The lower port of a two-port SFP cage needs a floor that snaps on from below after everything else is in. Take x from the cage's rear face, y from its centreline and z from the board's top. The floor's upper face is at z 0.5, under the edges of walls whose outer faces are at y ±7.25, and it runs from about x 27 to the mouth at 63.25. Each wall has catches 1.8 mm wide at x 31.75 and 47.75, sloping outward to y 7.69 with their free ends up at z 3.8. Wall pins with 2.2 mm shoulders stand at x 27.75, 35.75, 43.75 and 51.75. At x 58.3 a wall tab 3.8 mm wide folds under the floor. Ground it to 1.05 mm board holes at (26.1, ±1.4) and (51.75, 0), without pressing force, and to the panel's edge at x 59, z -0.3. Yearly need: 300,000.

I stamp the floor from 0.25 mm nickel silver in a progressive die: it is springy and needs no plating. Its underside is then at z 0.25, so the panel's edge is 0.55 mm below. Three bowed fingers standing 0.79 proud are pressed 0.24 there.

Four ears snap over the catches. Each hangs on a 1.2 mm leg that starts well inboard, at y 5.6, steps down to stand on the board and turns up outside the wall. The long leg lets the ear give way. Each ear's inner face is at y 7.30, so the catch reaches 0.39 mm into its window, and the window's upper edge lands on the catch's free end if the floor drops.

The side edges step back to y 6.95 round the ears, which also clears the wall pins. Notches 4.0 mm long let the folded tabs pass. The three board pins are plain, 0.8 mm wide, so they slip into their holes.

The part in CadQuery (millimetres):

```python
"""Bottom plate."""

from math import copysign, cos, radians, sin
import cadquery as cq

LENGTH = 63.25
WIDTH = 14.5
T, R, RELIEF = 0.25, 0.25, 0.3  # strip, inside bend radius, slit beside a bend
PLAY, FIT = 0.05, 0.1  # room on each side: where one piece gives way, and where neither can
PORT_W = 14.0
FLOOR = 0.5  # floor of the lower port
INSIDE = PORT_W / 2 - PLAY
FINGER_W, FINGER_SLIT, FINGER_ROOT, FINGER_BOW = 1.2, 0.4, 62.5, ((15, 1.0), 2.5, (-34, 3.0), 0.25)  # 0.8 proud, for a panel cut-out of 15.6 x 23.4
SLIT_X, SLIT_L, STUB_X = 56.4, 6.35, 57.4  # each finger's tip is punched free, not sheared
ROOF_FINGERS = (-4, 0, 4)
PIN_L = 3.1
PIN_FOOT = 1.5
SIDE_PINS = [11.75 + 8 * k for k in range(6)]
EARS = [(SIDE_PINS[k] + SIDE_PINS[k + 1]) / 2 for k in (2, 4)]
EAR_W, EAR_FOOT, EAR_TOP, EAR_R, EAR_BAY = 3.7, 0.3, 5.6, 0.35, 10.6
EAR_WINDOW_W, EAR_WINDOW_H, EAR_WINDOW_Z = 2.2, 1.9, 2.9
LEG_W, LEG_SLIT, LEG_SLIT_L = 1.2, 0.45, 0.95
LEG_ROOT, LEG_ANGLE = 5.6, 20  # the ear hangs on its middle leg
FLOOR_PINS, FLOOR_PIN_X, PIN_WINDOW = (-1.4, 1.4), 26.1, (4.4, 2.2)
EMI_PIN_W = 0.8  # the floor's pins are plain, and enter holes of 1.05 without force
KEY_X = 58.3
KEY_W = 3.8
REARWARD = (-1, 0, 0)
UP = (0, 0, 1)
DOWN = (0, 0, -1)


def strip(plane, *moves):
    """Section of bent strip along its middle line: a length runs straight, (degrees, inside radius) turns left."""
    def skins(x, y, heading):
        return [(x - side * sin(heading), y + side * cos(heading)) for side in (T / 2, -T / 2)]

    x, y, heading = 0, 0, 0
    places, halves = [skins(x, y, heading)], []
    for move in moves:
        if isinstance(move, tuple):
            turn, radius = radians(move[0]), copysign(move[1] + T / 2, move[0])
            cx, cy = x - radius * sin(heading), y + radius * cos(heading)
            half, heading = heading + turn / 2, heading + turn
            halves.append(skins(cx + radius * sin(half), cy - radius * cos(half), half))
            x, y = cx + radius * sin(heading), cy - radius * cos(heading)
        else:
            halves.append(None)
            x, y = x + move * cos(heading), y + move * sin(heading)
        places.append(skins(x, y, heading))

    # Out along the left skin, and back along the right one
    outline = cq.Workplane(plane).moveTo(*places[0][0])
    for half, end in zip(halves, places[1:]):
        outline = outline.threePointArc(half[0], end[0]) if half else outline.lineTo(*end[0])
    outline = outline.lineTo(*places[-1][1])
    for half, end in zip(reversed(halves), reversed(places[:-1])):
        outline = outline.threePointArc(half[1], end[1]) if half else outline.lineTo(*end[1])
    return outline.close()


def tab(root, along, toward, width, *moves):
    """A bent tab that leaves its root along one direction and turns toward another."""
    normal = cq.Vector(*along).cross(cq.Vector(*toward))
    plane = cq.Plane(origin=root, xDir=along, normal=normal)
    return strip(plane, *moves).extrude(width / 2, both=True)


def joggle(offset, angle, radius):
    """The moves that step a strip aside by offset, and how far they run."""
    slant, arcs = radians(abs(angle)), 2 * radius + T
    slope = (offset - arcs * (1 - cos(slant))) / sin(slant)
    return ((angle, radius), slope, (-angle, radius)), arcs * sin(slant) + slope * cos(slant)


def plain_pin(x, y, length, width):
    """Round-ended pin that hangs from the board's top."""
    return (
        cq.Workplane("YZ", origin=(x, y, 0))
        .moveTo(-width / 2, 0)
        .lineTo(width / 2, 0)
        .lineTo(width / 2, width / 2 - length)
        .threePointArc((0, -length), (-width / 2, width / 2 - length))
        .close()
        .extrude(T)
    )


z, heel, knee = FLOOR - T / 2, T + R, WIDTH / 2 + PLAY - R
rear, middle = (x + T / 2 + R + RELIEF for x in (FLOOR_PIN_X, SIDE_PINS[-1]))
step, run = joggle(FLOOR - T, -LEG_ANGLE, R)

ear_bays = [(x, y) for x in EARS for y in (-WIDTH / 2, WIDTH / 2)]
plate = (
    cq.Workplane("XY", origin=(0, 0, FLOOR - T))
    .moveTo((rear + LENGTH) / 2, 0)
    .rect(LENGTH - rear, WIDTH)
    .extrude(T)
    .pushPoints(ear_bays)
    .rect(EAR_BAY, WIDTH - 2 * INSIDE)
    .cutBlind(T)
    .pushPoints(ear_bays)
    .rect(LEG_W + 2 * RELIEF, WIDTH - 2 * LEG_ROOT)
    .cutBlind(T)
    .pushPoints([(KEY_X, y) for y in (-WIDTH / 2, WIDTH / 2)])
    .rect(KEY_W + 2 * FIT, 2 * (heel + PLAY))
    .cutBlind(T)
    # The openings in which the panel fingers stand
    .pushPoints([(SLIT_X + SLIT_L / 2, y + s * (FINGER_W + FINGER_SLIT) / 2) for y in ROOF_FINGERS for s in (-1, 1)])
    .slot2D(SLIT_L, FINGER_SLIT)
    .cutBlind(T)
    .pushPoints([((STUB_X + FINGER_ROOT) / 2, y) for y in ROOF_FINGERS])
    .rect(FINGER_ROOT - STUB_X, FINGER_W)
    .cutBlind(T)
)
pin_window = (
    cq.Workplane("XY", origin=(middle - PIN_WINDOW[0] / 2, 0, z))
    .box(*PIN_WINDOW, T)
    .edges("|Z")
    .fillet(T)
)
plate = plate.cut(pin_window)

for y in ROOF_FINGERS:
    plate = plate.union(tab((FINGER_ROOT, y, z), REARWARD, DOWN, FINGER_W, *FINGER_BOW))

# Two pins at the rear edge, and one cut from the window; their wider bends stand on the board
for x, ys in ((rear, FLOOR_PINS), (middle, [0])):
    for y in ys:
        plate = plate.union(tab((x, y, z), REARWARD, DOWN, PIN_FOOT, RELIEF, (90, R)))
        plate = plate.union(plain_pin(x - RELIEF - R - T, y, PIN_L, EMI_PIN_W))

# Ears: each leg steps down to stand on the board, then turns up outside the wall
ear_foot = cq.Workplane("XZ", origin=(0, 0, EAR_FOOT))
ear = (
    cq.Workplane("XZ", origin=(0, 0, (EAR_FOOT + EAR_TOP) / 2))
    .box(EAR_W, EAR_TOP - EAR_FOOT, T)
    .edges("|Y")
    .fillet(EAR_R)
    .cut(ear_foot.rect(LEG_W + 2 * LEG_SLIT, 2 * (heel - EAR_FOOT)).extrude(T, both=True))
    .cut(
        ear_foot.pushPoints([(s * (LEG_W + LEG_SLIT) / 2, 0) for s in (-1, 1)])
        .slot2D(2 * LEG_SLIT_L, LEG_SLIT, 90)
        .extrude(T, both=True)
    )
    .cut(cq.Workplane("XZ", origin=(0, 0, EAR_WINDOW_Z)).rect(EAR_WINDOW_W, EAR_WINDOW_H).extrude(T, both=True))
)
for side in (-1, 1):
    for x in EARS:
        leg = tab(
            (x, side * LEG_ROOT, z), (0, side, 0), UP, LEG_W,
            RELIEF, *step, knee - LEG_ROOT - RELIEF - run, (90, R),
        )
        plate = plate.union(leg).union(ear.translate((x, side * (knee + R + T / 2), 0)))

result = plate
```
